On each side of a breaker a shaft comes out through the housing wall and carries an arm, which a cam in the switchgear cell pushes. The arm must not drift inward, or its roller would leave the cam. Distances are from the outer face of the housing wall.

- Shaft: 15.94 mm; wall hole 16.2 mm.
- Arm: inner face at 21 mm, hub 32 mm across, fixed to the shaft.
- End play wanted: 0.5 mm. Outward movement is stopped elsewhere.
- The edge of a side panel comes within 20 mm of the shaft's axis.
- The shaft turns by up to 17° as the breaker is raised or lowered; only light side forces.
- One design for both sides, 300 a year.

Only inward drift is left to stop, so a loose spacer between arm and wall is enough. It needs no screw and no groove in the shaft.

It is 20.5 mm long, which leaves the 0.5 mm of play in the 21 mm gap. The bore is reamed to 16 mm, so it turns freely on the shaft but can't tilt and jam.

The outside is 22 mm. The wall's hole is 16.2 mm, so a ring nearly 3 mm wide still bears on the sheet, and the panel's edge stays 9 mm away.

Turned from free-cutting bar, reamed and parted off, it is one short lathe job. It is the same from either end, so it fits both sides and can't be put on the wrong way round. Zinc plating keeps it from rusting to the shaft.

The model, in FreeCAD:

```python
"""Interlock collar."""

import FreeCAD as App
import Part
from FreeCAD import Vector

PLAY = 0.5  # between neighbours on a shaft or pin
HOUSING_X = 346
INTERLOCK_D = 16
INTERLOCK_X = (367, 375)

bore = INTERLOCK_D
d = 22
length = INTERLOCK_X[0] - HOUSING_X - PLAY

collar = Part.makeCylinder(d / 2, length)
result = collar.cut(Part.makeCylinder(bore / 2, length + 2, Vector(0, 0, -1)))
Part.show(result)
```
